Spilt coffee runs down the sliding door of a pickup hatch and drips off its lower edge. Your part leads those drips into a leak pan.

Measure y backward from the rear face of the kiosk's front panel, and z up from the pan's rim. The door is 224 mm wide and lies at y 19.5 to 23.5. Its lower edge moves between z 453 and z 248. The pan's front wall is at y 54.5 to 56. The panel is flat and free for fixing above the pan, but nothing may show on its front. Posts stand 128 mm to either side of the hatch's middle.

The only loads are the part's own weight and a trickle of sugary, milky liquid. Staff wipe it down. Three hatches a kiosk make 450 a year.

The drips fall at y 20 to 24 but must land beyond y 56, so a sloping sheet has to carry them back. One strip with one bend does it: a 50 mm flange flat on the panel, then a slope from z 233 down to z 31, ending at y 74.5. That is 18 mm inside the pan's wall.

The slope leans only 20° from upright, so liquid does not stand on it. Under the door it is no higher than z 184, some 65 mm below the door's lowest position.

It is 244 mm wide, 10 mm more than the door on each side, and clears the posts by 6 mm. Stainless 304 stands milk and cleaning agents. At 1 mm the piece weighs about 0.5 kg, which an adhesive bond over the flange can carry, so no screw shows in front.

The part in FreeCAD (millimetres):

```python
"""Sill gutter."""

import math
import FreeCAD as App
import Part
from FreeCAD import Vector

SKIN = 1.5
LINER = 1
FRONT_Y = 4
GUTTER_HALF, GUTTER_Z, GUTTER_END = 122, (480, 430, 228), 80


def make_sill_gutter():
    """Behind the front panel and under the door's whole width: leads what runs down the door into the floor pan.
    Drawn in the kiosk's place: the panel's rear face is at y = 5.5 and the pan's rim at z = 196.5"""
    (top, knee, low), back = GUTTER_Z, FRONT_Y + SKIN
    bend = math.atan2(GUTTER_END - back, knee - low)
    inner_knee = knee + LINER * math.tan(bend / 2)
    section = [
        (back, top),
        (back, knee),
        (GUTTER_END, low),
        (GUTTER_END + LINER * math.cos(bend), low + LINER * math.sin(bend)),
        (back + LINER, inner_knee),
        (back + LINER, top),
    ]
    points = [Vector(-GUTTER_HALF, y, z) for y, z in section]
    face = Part.Face(Part.makePolygon(points + points[:1]))
    gutter = face.extrude(Vector(2 * GUTTER_HALF, 0, 0))

    # The bend: inside radius LINER, outside radius one sheet thickness more
    for y, z, radius in [(back, knee, 2 * LINER), (back + LINER, inner_knee, LINER)]:
        middle = Vector(0, y, z)
        edges = [e for e in gutter.Edges if (e.CenterOfMass - middle).Length < 1e-3]
        gutter = gutter.makeFillet(radius, edges)
    return gutter


result = make_sill_gutter()
Part.show(result)
```
